- Holds the gearmotor of a screw lift in line with its screw, between two frame plates 69 mm apart.
- Datum: screw axis, and the face toward the screw. The motor stands on the opposite face.
- Motor: 36 mm diameter, 0.38 kg, 1.2 N m at peak. Centring boss 22 x 2.5 mm, four M3 threads 7 mm deep on a 28 mm circle.
- Two 8 mm guide rods end in the datum face, 7 mm each side of the axis and 16 above. Up to 350 N across the axis.
- Frame plates: 4.5 mm holes 11 mm below and 17 above the axis, 4.8 mm behind the datum face.
- Two 6 mm cables cross over the top, 6 mm each side of the axis, and must stay clear of the moving lift. Their clips are screwed 11 mm further out.
- No screw thrust arrives here.

Without thrust to carry, the thickness follows from the threads in the edges and the motor's screws. 9.53 mm flat bar in 6061-T6 leaves 2.8 mm beside each M4 edge thread, and M3 x 16 screws reach 6.5 mm into the motor's 7 mm threads.

The centre hole is 22 mm right through: it centres the boss and lets the shaft pass. Four 3.4 mm holes stand on the motor's circle, turned so that the top one falls between the rods and keeps about 1.6 mm of metal to each socket.

Centre hole and rod sockets are milled in one set-up, so the motor lines up with the guides. The sockets are 5 mm deep and stop short of the motor's face. At 350 N each sees roughly 175/(8 x 5) = 4.4 MPa.

M4 threads in both ends hold the frame plates. Two more in the top, at ±17 mm, take the cable clips.

The part in CadQuery (millimetres):

```python
"""Motor seat."""

import cadquery as cq

PITCH = {2: 0.4, 3: 0.5, 4: 0.7, 5: 0.8, 6: 1}
TAP_DRILL = {2: 1.6, 3: 2.5, 4: 3.3, 5: 4.2, 6: 5}
CLEAR = {2: 2.4, 3: 3.4, 4: 4.5, 5: 5.5, 6: 6.6}
THREAD = {3: 8.5, 4: 10, 5: 12, 6: 13}  # usual depth of a blind thread
SHORT_THREAD = {3: 6.5, 4: 8}
SIDES = (-1, 1)  # of the screw's axis
P_CLIP_REACH = 11
P_CLIP_Y = 6
FRAME_Y = 34.5
LIFT_BLOCK_H, LIFT_BLOCK_SCREWS = (17, 23), (-11, 17)  # below and above the screw
MOTOR_SEAT_T = 9.53
ROD_D = 8
ROD_Y = 7
ROD_UP = 16
ROD_SOCKET = 5
LIFT_MOTOR = dict(d=36, gear=33, can=57, boss=22, circle=28, screw=3, deep=7, shaft=20, flat=15)


def at(origin, z, x=None):
    return cq.Location(cq.Plane(origin=origin, xDir=x, normal=z))


def hole_shape(*steps):
    """The room that a drill leaves under z = 0: steps of (diameter, depth), and its point."""
    points, z = [(0, 0)], 0
    for d, depth in steps:
        points += [(d / 2, -z), (d / 2, -depth)]
        z = depth
    points.append((0, -z - 0.3 * d))
    return cq.Workplane("XZ").polyline(points).close().revolve(360, (0, 0, 0), (0, 1, 0)).val()


def tapped(d, depth):
    """A blind thread, drilled three pitches deeper."""
    return hole_shape((d, depth), (TAP_DRILL[d], depth + 3 * PITCH[d]))


def reamed(d, depth):
    """A blind reamed hole with the drilled end under it."""
    return hole_shape((d, depth), (round(d, 1) - 0.2, depth + 0.6))


def lift_block(t):
    """The block with its rod sockets and edge threads; the datum face, toward the screw, is z = 0, the screw's axis the origin."""
    block = (
        cq.Workplane("XY")
        .center(0, (LIFT_BLOCK_H[1] - LIFT_BLOCK_H[0]) / 2)
        .rect(2 * FRAME_Y, sum(LIFT_BLOCK_H))
        .extrude(-t)
        .edges("|Z")
        .fillet(1)
    )
    for side in SIDES:
        block = block.cut(reamed(ROD_D, ROD_SOCKET).moved(cq.Location((side * ROD_Y, ROD_UP, 0))))
        for up in LIFT_BLOCK_SCREWS:
            place = at((side * FRAME_Y, up, MOTOR_SEAT_T / 2 - t), (side, 0, 0))
            block = block.cut(tapped(4, THREAD[4]).moved(place))
    return block


CLIP_SCREWS = [at((side * (P_CLIP_Y + P_CLIP_REACH), LIFT_BLOCK_H[1], -MOTOR_SEAT_T / 2), (0, 1, 0), (side, 0, 0)) for side in SIDES]

seat = (
    lift_block(MOTOR_SEAT_T)
    .faces(">Z")
    .workplane(origin=(0, 0, 0))
    .hole(LIFT_MOTOR["boss"])
    .faces(">Z")
    .edges(cq.selectors.RadiusNthSelector(-1))
    .chamfer(0.3)
    .faces(">Z")
    .workplane(origin=(0, 0, 0))
    .polarArray(LIFT_MOTOR["circle"] / 2, 0, 360, 4)
    .hole(CLEAR[3])
)
for place in CLIP_SCREWS:
    seat = seat.cut(tapped(4, SHORT_THREAD[4]).moved(place))

result = seat
```
